This bracket holds a welding torch beside the last axis of a robot, so that the bent torch brings its wire back onto that axis. A changed torch must return to the same place.
- Datum: the end of the collision sensor's stub, on the axis; x forward, z toward the torch.
- Stub: 26 mm diameter, 18 mm long, with three M5 threads on a 15 mm circle, the first toward z.
- Torch axis: parallel to x at z 85. Its 22 mm shank runs from x 86 to 113, with a 4 mm key on the left side seen facing forward. Behind x 86 the torch is 30 mm thick.
- Wire tip: x 298, z 0. Allow a 50 N push there.
- Spatter and heat nearby; every gram counts against the robot's load.
- 100 a year.

Two bores at a fixed distance, in a light piece, suggest milling from 6061-T6 plate. The bracket is 36 mm thick throughout, so its outline is one profile cut. A 22 mm foot stands on the stub, an arm 18 mm deep runs forward, and a block rises to the torch. The push of 50 N acts about 273 mm from the arm's root: 13.7 N m over 36 × 18² / 6 mm³ is 7 MPa, so strength has plenty in hand.

A 6 mm deep seat centres the bracket on the stub. It is machined together with the torch's bore, which keeps the two parallel. That bore is reamed to 22 mm over 26 mm of length. A 2 mm slit and one M5 screw clamp the shank, and a broached keyway brings each new torch back to the same angle.

The model, in build123d:

```python
"""Torch bracket. The origin is the robot's wrist centre, on the last axis and 192 mm behind the end of the stub; x and z point as in the brief."""

import math
from collections import namedtuple
from build123d import *

FLANGE_X = 112  # wrist centre to the tool face
PITCH = {3: 0.5, 4: 0.7, 5: 0.8, 6: 1, 8: 1.25, 10: 1.5, 12: 1.75, 16: 2, 20: 2.5}  # ISO 261, coarse
CLEAR = {3: 3.4, 4: 4.5, 5: 5.5, 6: 6.6, 8: 9, 10: 11, 12: 13.5, 16: 18, 20: 22}  # ISO 273, medium
KEY = {8: (3, 1.2, 1.4), 14: (5, 2, 2.3), 19: (6, 2.5, 2.8), 22: (4, 1.5, 1.8), 30: (4, 1.5, 1.8)}  # DIN 6885: width, height over the shaft, depth in the hub
DRILL_POINT = 140
WAYS = {"+Z": ((0, 0, 1), (1, 0, 0)), "-Z": ((0, 0, -1), (1, 0, 0)), "+Y": ((0, 1, 0), (1, 0, 0)), "-Y": ((0, -1, 0), (1, 0, 0)),
        "+X": ((1, 0, 0), (0, 1, 0)), "-X": ((-1, 0, 0), (0, -1, 0))}
Holes = namedtuple("Holes", "face at d depth kind through sink pitch")
Cut = namedtuple("Cut", "face rim top floor lead")


def facing(way, x=0, y=0, z=0):
    return Plane((x, y, z), x_dir=WAYS[way][1], z_dir=WAYS[way][0])


def polar(radius, angle):
    return radius * math.cos(math.radians(angle)), radius * math.sin(math.radians(angle))


def ring(pcd, count, first=0):
    return [polar(pcd / 2, first + 360 * k / count) for k in range(count)]


def drilled(face, at, d, depth, through=True, sink=None):
    return Holes(face, at, d, depth, "drill", through, sink, None)


def tapped(face, at, d, depth, through=False, pitch=None):
    return Holes(face, at, d, depth, "tap", through, None, pitch or PITCH[d])


def reamed(face, at, d, depth, through=True):
    return Holes(face, at, d, depth, "ream", through, None, None)


def seat(face, d, depth, lead=0.5, at=(0, 0)):
    return Cut(face, [(*at, d / 2)], 0, -depth, lead)


CENTRE = [(0, 0)]
SENSOR_L = 62
SENSOR_STUB_D = 26
SENSOR_STUB = 18
BRACKET_X, BRACKET_T, BRACKET_HALF = FLANGE_X + SENSOR_L + SENSOR_STUB - 6, 22, 18
TORCH_Z = 85
CLAMP_X = 278
CLAMP_L = 26
TORCH_SHANK = 22
BRACKET_RIM = [(BRACKET_X + 3, -21, 3), (BRACKET_X + BRACKET_T - 3, -21, 3), (BRACKET_X + BRACKET_T + 9, 33, -9), (CLAMP_X + CLAMP_L - 6, 48, 6), (CLAMP_X + CLAMP_L - 3, 107, 3),
               (CLAMP_X + 3, 107, 3), (CLAMP_X - 9, 69, -9), (BRACKET_X + 12, 48, 12)]
BRACKET_SEAT = seat(facing("-X", BRACKET_X), SENSOR_STUB_D, 6)
BRACKET_HOLES = drilled(facing("-X", BRACKET_X + 6), ring(15, 3, 90), CLEAR[5], BRACKET_T - 6)
BRACKET_BORE = reamed(facing("-X", CLAMP_X, 0, TORCH_Z), CENTRE, TORCH_SHANK, CLAMP_L)
CLAMP_SLIT, CLAMP_SCREW_Z = 2, TORCH_Z + 18
BRACKET_CLAMP_HOLE = drilled(facing("-Y", CLAMP_X + CLAMP_L / 2, -BRACKET_HALF, CLAMP_SCREW_Z), CENTRE, CLEAR[5], BRACKET_HALF - 1.5, sink=(9.5, 5))
BRACKET_CLAMP_TAP = tapped(facing("-Y", CLAMP_X + CLAMP_L / 2, 0, CLAMP_SCREW_Z), CENTRE, 5, BRACKET_HALF, True)


def outline(rim):
    """The face inside the tangents and arcs that run round the rim's circles."""
    if len(rim) == 1:
        return Face(Wire([Edge.make_circle(rim[0][2], Plane(rim[0][:2]))]))
    normals = [math.atan2(b[1] - a[1], b[0] - a[0]) - math.acos((a[2] - b[2]) / math.dist(a[:2], b[:2])) for a, b in zip(rim, rim[1:] + rim[:1])]
    on = lambda circle, angle: Vector(circle[0] + circle[2] * math.cos(angle), circle[1] + circle[2] * math.sin(angle))
    edges = []
    for k, circle in enumerate(rim):
        come, go = normals[k - 1], normals[k]
        sweep = (go - come) % math.tau if circle[2] > 0 else -((come - go) % math.tau)
        if circle[2]:
            edges.append(Edge.make_three_point_arc(on(circle, come), on(circle, come + sweep / 2), on(circle, go)))
        edges.append(Edge.make_line(on(circle, go), on(rim[(k + 1) % len(rim)], go)))
    return Face(Wire(edges))


def corners(profile):
    """A turned profile as (radius, z) points, with its chamfers cut."""
    points, out = [Vector(p[0] / 2, p[1]) for p in profile], []
    for k, (here, given) in enumerate(zip(points, profile)):
        ways = (points[k - 1] - here, points[(k + 1) % len(points)] - here)
        out += [here + way.normalized() * given[2] for way in ways] if len(given) > 2 else [here]
    return [(p.X, p.Y) for p in out]


def half_section(profile):
    return Plane.XZ * Face(Wire.make_polygon(corners(profile)))


def hole_depths(holes):
    """Diameter and full-diameter depth of the drill, and the depth of the tap or reamer after it."""
    if holes.kind == "tap":
        depth = holes.depth + 2 * holes.pitch * holes.through
        return round(round((holes.d - holes.pitch) * 20) / 20, 2), depth + 2 * holes.pitch, depth
    depth = holes.depth + holes.through
    return (holes.d - 0.2, depth + 1, depth) if holes.kind == "ream" else (holes.d, depth, depth)


def hole_tool(holes):
    core, deep, sized = hole_depths(holes)
    point = core / 2 / math.tan(math.radians(DRILL_POINT / 2))
    mouth = [(holes.sink[0], 0.5), (holes.sink[0], -holes.sink[1]), (holes.d, -holes.sink[1])] if holes.sink else [(holes.d, 0.5)]
    if holes.kind == "countersink":
        mouth = [(holes.sink[0] + 1, 0.5), (holes.d, (holes.d - holes.sink[0]) / 2)]
    step = [(holes.d, -sized), (core, -sized)] if deep > sized else []
    return Solid.revolve(half_section([(0, 0.5), *mouth, *step, (core, -deep), (0, -deep - point)]), 360, Axis.Z)


def cut_tool(cut):
    if len(cut.rim) > 1:
        return Solid.extrude(Pos(0, 0, cut.floor) * outline(cut.rim), (0, 0, cut.top - cut.floor + 0.3))
    x, y, r = cut.rim[0]
    mouth = [(2 * (r + cut.lead + 0.3), cut.top + 0.3), (2 * r, cut.top - cut.lead)] if cut.lead else [(2 * r, cut.top + 0.3)]
    return Pos(x, y) * Solid.revolve(half_section([(0, cut.top + 0.3), *mouth, (2 * r, cut.floor), (0, cut.floor)]), 360, Axis.Z)


def machine(*features):
    """Cuts faces, seats and hole patterns from the part that is being built."""
    for feature in features:
        if isinstance(feature, Cut):
            add(feature.face * cut_tool(feature), mode=Mode.SUBTRACT, clean=False)
        else:
            tool = hole_tool(feature)
            add([feature.face.location * Pos(*at) * tool for at in feature.at], mode=Mode.SUBTRACT, clean=False)


with BuildPart() as bracket:
    extrude(facing("-Y") * outline(BRACKET_RIM), BRACKET_HALF, both=True)
    machine(BRACKET_SEAT, BRACKET_HOLES, BRACKET_BORE, BRACKET_CLAMP_HOLE, BRACKET_CLAMP_TAP)
    with Locations((CLAMP_X + CLAMP_L / 2, 0, TORCH_Z + 20)):
        Box(2 * CLAMP_L, CLAMP_SLIT, 40, mode=Mode.SUBTRACT)
    width, _, depth = KEY[TORCH_SHANK]
    with Locations((CLAMP_X + CLAMP_L / 2, 0, TORCH_Z)):  # the keyway that clocks the torch
        Box(CLAMP_L + 2, TORCH_SHANK / 2 + depth, width + 0.02, align=(Align.CENTER, Align.MIN, Align.CENTER), mode=Mode.SUBTRACT)

result = bracket.part
```
